A serving figure appears to hold its tray frame on an open left palm. In fact a steel rod inside does. Distances run forward from the wrist, and up from the rod's axis.

- Forearm: a round end of 50 mm, with a 45.2 mm bore free for 12 mm but for a 23 mm sleeve round the rod, which reaches the wrist.
- Rod: 20 mm in diameter, ending 86 mm forward.
- Two spacers, 12 mm in diameter, stand on the rod at 30 and 70. The M6 screws in them end 2 mm below the rod.
- The frame's plate lies 30 mm up. Under it a 10 mm bar crosses at 84 to 94 forward, from 6 mm inside the axis outward.
- The hand carries nothing, but guests see and touch it.
- 120 a year.

A natural hand with a rod, two spacers and a spigot inside it is a shape for resin printing: fine surface, no tool. It is painted.

The hand lies palm up, 125 mm long, with its fingers together and parted only by grooves 1.6 mm wide. Fingers apart would break more easily. At the crossing bar the palm is 18 mm high, 2 mm below it. A left palm turned up has its thumb outward. On the inner side a long thumb could pass the bar's end, but guests would see a right hand. On the outer side the bar crosses its way, so the thumb is short: it ends 76.5 mm forward, before the bar, and stays 2.5 mm under the plate.

A 44.8 mm spigot centres the hand in the forearm. A 20.4 mm bore takes the rod, for bonding. The spacers pass through 12.4 mm holes and touch nothing, so no tray load reaches the resin. Below the rod, blind pockets of 7 mm hide the screw ends.

The rest of the palm is hollow with 2.4 mm walls, and open at the wrist, where uncured resin drains.

CAD program (CadQuery, mm):

```python
"""Left hand. The origin is on the rod's axis at the wrist; forward is -y, up is +z and outward is +x."""

import math
import cadquery as cq

ARM_WALL = 2.4
WRIST_D = 50
CORE_D = 20
CORE_PAST = 86
HAND = ((0, -25, 25, -25, 25, 2), (22, -31, 30, -23, 23, 2.3), (52, -39, 38, -19, 20, 2.8), (85, -40, 40, -14, 18, 3),
        (106, -38, 36, -8, 17, 2.8), (119, -31, 27, -1, 16, 2.4), (125, -18, 12, 6, 14, 2))
THUMB, THUMB_D, FINGER_GAPS = ((22, -22, 8), (33, -66, 17)), 21, (-19, 0, 19)  # the thumb is on the outer side, and ends short of the frame's bar
HAND_SCREWS = (30, 70)
HAND_SPIGOT = 12
HAND_WALL = 2.4
SPACER_D = 12


def row_at(rows, share):
    """The row at a share of the way along a smooth curve through the rows."""
    steps = [math.dist(a[:2], b[:2]) for a, b in zip(rows, rows[1:])]
    rates = [[(v - u) / h for u, v in zip(a, b)] for a, b, h in zip(rows, rows[1:], steps)]
    inner = [[(p * k + q * h) / (h + k) for p, q in zip(a, b)] for a, b, h, k in zip(rates, rates[1:], steps, steps[1:])]
    slopes = [[1.5 * r - 0.5 * s for r, s in zip(rates[0], inner[0])], *inner, [1.5 * r - 0.5 * s for r, s in zip(rates[-1], inner[-1])]]
    run, k = share * sum(steps), 0
    while k < len(steps) - 1 and run > steps[k]:
        run, k = run - steps[k], k + 1
    t, h = run / steps[k], steps[k]
    return [(1 + 2 * t) * (1 - t) ** 2 * a + t * (1 - t) ** 2 * h * p + t * t * (3 - 2 * t) * b + t * t * (t - 1) * h * q
            for a, b, p, q in zip(rows[k], rows[k + 1], slopes[k], slopes[k + 1])]


def oval(turn, n):
    """A point of the unit oval of fullness n."""
    c, s = math.cos(turn), math.sin(turn)
    r = (abs(c) ** n + abs(s) ** n) ** (-1 / n)
    return r * c, r * s


def loop(points):
    edge = cq.Edge.makeSpline([cq.Vector(*p) for p in points], periodic=True, parameters=list(range(len(points) + 1)))
    return cq.Wire.assembleEdges([edge])


TURNS = [math.pi / 2 + k * math.pi / 8 for k in range(16)]


def hand_form(steps, inset=0.0):
    """The solid through the hand's rows, at these twelfths of the way."""
    loops = []
    for k in steps:
        place, inner, outer, under, top, n = row_at(HAND, k / 12)
        half, high = (outer - inner) / 2 - inset, (top - under) / 2 - inset
        loops.append(loop([((inner + outer) / 2 + half * u, -place, (under + top) / 2 + high * v) for u, v in (oval(turn, n) for turn in TURNS)]))
    return cq.Workplane(obj=cq.Solid.makeLoft(loops))


def make_thumb():
    """A round-ended bar from the thumb's root to its tip."""
    root, tip = (cq.Vector(*p) for p in THUMB)
    along = tip - root
    length, r = along.Length, THUMB_D / 2
    s = r * math.sqrt(0.5)
    return (
        cq.Workplane(cq.Plane(root, along, along.cross(cq.Vector(0, 0, 1))))
        .moveTo(-r, 0)
        .threePointArc((-s, -s), (0, -r))
        .lineTo(length, -r)
        .threePointArc((length + s, -s), (length + r, 0))
        .close()
        .revolve(360, (0, 0, 0), (1, 0, 0))
    )


def make_left_hand():
    """Palm up, the fingers together and the thumb along the outer edge; the palm is hollow, and open at the wrist."""
    spigot, screws = WRIST_D / 2 - ARM_WALL - 0.2, [(0, -place) for place in HAND_SCREWS]

    gaps = (
        cq.Workplane("XY", origin=(0, -HAND[4][0], HAND[4][4] - 2))
        .pushPoints([(x, 0) for x in FINGER_GAPS])
        .rect(1.6, 40)
        .extrude(8)
    )
    hand = (
        hand_form(range(13))
        .union(make_thumb())
        .cut(gaps)
        .union(cq.Workplane("XZ").circle(spigot).extrude(-HAND_SPIGOT))
    )

    sleeve = cq.Workplane("XZ").circle(CORE_D / 2 + HAND_WALL).extrude(CORE_PAST)  # the sleeve on the core
    posts = cq.Workplane("XY").pushPoints(screws).circle(SPACER_D / 2 + HAND_WALL).extrude(WRIST_D / 2, both=True)
    hollow = (
        hand_form(range(1, 8), HAND_WALL)
        .union(cq.Workplane("XZ").circle(spigot - HAND_WALL).extrude(HAND_SPIGOT + 2, both=True))
        .cut(sleeve)
        .cut(posts)
    )

    core = cq.Workplane("XZ", origin=(0, HAND_SPIGOT, 0)).circle(CORE_D / 2 + 0.2).extrude(HAND_SPIGOT + CORE_PAST + 1)
    spacers = cq.Workplane("XY").pushPoints(screws).circle(SPACER_D / 2 + 0.2).extrude(WRIST_D)
    screw_holes = cq.Workplane("XY").pushPoints(screws).circle(3.5).extrude(-(CORE_D / 2 + 3.5))
    return hand.cut(hollow).cut(core).cut(spacers).cut(screw_holes)


result = make_left_hand()
```
